Inside a sealed, greased drive, a gear motor turns a worm below it. One piece must centre the motor over the worm and hold the worm's upper bearing.

- It drops into a bore of 46 mm diameter and 9 mm depth in the gear case, and must end flush with the case's top.
- The motor stands on it: a centring boss 22 mm in diameter and 2.5 mm high, and four M3 threads on a 28 mm circle.
- The motor's screws enter from below. Their heads stand in pockets in the case, which stops rotation.
- Bearing: 12 × 21 × 5 mm, its lower side level with the bottom of the bore; inner ring 14.9 mm outside.
- A cover with a 43.6 mm mouth presses on the rim from above.
- Worm thrust: up to 930 N upward. Motor torque: 0.9 N m.
- 8 a year.

This is a 9 mm disc of 6061-T6, turned all over. The rim and bearing seat are cut in one chucking, so the worm's axis follows the case's bore. The motor's recess is cut in a second.

The rim is 45.94 mm, a sliding fit that leaves 1.2 mm all round under the cover's mouth. That ledge holds the disc down against the thrust.

The height is fully used: 5 mm of bearing seat at 21.01 mm, 2.7 mm of motor recess at 22.1 mm, and a 1.3 mm web between them. The web takes the 930 N from the bearing's outer ring. In shear that is 930 / (π × 21 × 1.3) = 11 MPa; bending over its 2 mm ledge gives about 55 MPa, well inside the alloy's strength.

The web's 17 mm bore clears the turning inner ring. Four 3.4 mm holes pass the motor's screws.

CAD program (build123d, mm):

```python
"""Motor mount."""

import math
from build123d import *

CLEAR = {3: 3.4, 4: 4.5, 5: 5.5, 6: 6.6, 8: 9, 10: 11, 12: 13}
LEAD_IN = 0.5
BEARINGS = {"6202": (15, 35, 11, 21.4), "6002": (15, 32, 9, 20.4), "71801": (12, 21, 5, 14.9), "708": (8, 22, 7, 12.5)}  # bore, outside, width, inner ring
SEATS = {name: outside + 0.01 for name, (_, outside, *_) in BEARINGS.items()}  # H7: the outer rings slide, so no fitting force passes the balls
RELIEF_D = 16
MOUNT_D = 46
MOUNT_T = 9
MOTOR_BOSS = 22
MOTOR_CIRCLE = 28


def sin(degrees):
    return math.sin(math.radians(degrees))


def cos(degrees):
    return math.cos(math.radians(degrees))


def circle_of(d, count, start=0):
    return [(d / 2 * cos(start + 360 * k / count), d / 2 * sin(start + 360 * k / count)) for k in range(count)]


def outline(points, plane=Plane.XY):
    with BuildSketch(plane) as sketch:
        with BuildLine():
            Polyline(*points, close=True)
        make_face()
    return sketch.sketch


def half_section(*runs):
    """The section of a round piece, from runs of (diameter, z)."""
    return outline([(d / 2, z) for run in runs for d, z in run], Plane.XZ)


MOTOR_HOLES = circle_of(MOTOR_CIRCLE, 4)
MOUNT_OUTSIDE = [(MOUNT_D - 1.06, 0), (MOUNT_D - 0.06, LEAD_IN), (MOUNT_D - 0.06, MOUNT_T)]
MOUNT_SEAT = [(22, 0), (SEATS["71801"], LEAD_IN), (SEATS["71801"], BEARINGS["71801"][2]), (RELIEF_D + 1, BEARINGS["71801"][2])]
MOUNT_PILOT = [(MOTOR_BOSS + 1.1, MOUNT_T), (MOTOR_BOSS + 0.1, MOUNT_T - LEAD_IN), (MOTOR_BOSS + 0.1, MOUNT_T - 2.7), (RELIEF_D + 1, MOUNT_T - 2.7)]

with BuildPart() as mount:
    revolve(half_section(MOUNT_OUTSIDE, MOUNT_PILOT, MOUNT_SEAT[::-1]), Axis.Z)
    with Locations(*MOTOR_HOLES):
        Hole(CLEAR[3] / 2)

result = mount.part
```
